Two infrared distance sensors watch for stairs ahead of a self-driving pod. They sit behind a recess in a printed black housing, and we need a cover that hides them from view without blinding them.

The recess has a flat floor, 110 mm wide and 32 mm high with 5 mm corners, and it widens toward the front. The sensors' faces are 8 mm behind that floor, 23 mm either side of its middle and 7 mm above it. They look forward and down, about 40 degrees away from square to the cover, through two openings in the floor. Each opening is about 20 mm across, and at least 5 mm of floor is left all round it. The cover is bonded to the floor from the front. It gets dust and a cleaner's cloth, and no other load. Yearly need: 60.

The material decides whether this part works. Ordinary black acrylic would stop the sensors' light, so I choose a grade that looks black but passes infrared. It is laser cut from flat sheet.

The sensors look through at a slant, which lengthens the light's path. I therefore keep the sheet to 2 mm, which is still stiff enough to be wiped.

The outline follows the recess at 109.4 x 31.4 mm, with the same 5 mm corners. That leaves 0.3 mm all round for the spread of a printed housing and a cut sheet. The recess widens toward the front, so the window drops in easily and centres itself on the floor. It has no holes or steps; glue on the floor holds it. The glue goes on in a thin line near the window's edge, clear of the two openings, because a smear in front of a sensor would scatter its light.

The part in CadQuery (millimetres):

```python
"""Drop window. Dark to the eye, and clear to the sensors' infrared.

Drawn at its place on the pod: x runs to the rider's left from the pod's middle, y rearward from its nose, and z up from the ground.
"""

import cadquery as cq

BAR_WINDOW_AT, BAR_WINDOW, BAR_WINDOW_Y = (-81, 634), (110, 32), 39  # the recess's floor: its middle (x, z), its size (x, z), and its y
LENS_T = 2
PLAY = 0.6  # across a hole or pocket that is printed, or cut and coated

result = (
    cq.Workplane("XZ", origin=(BAR_WINDOW_AT[0], BAR_WINDOW_Y, BAR_WINDOW_AT[1]))
    .rect(BAR_WINDOW[0] - PLAY, BAR_WINDOW[1] - PLAY)
    .extrude(LENS_T)
    .edges("|Y")
    .fillet(5)
)
```
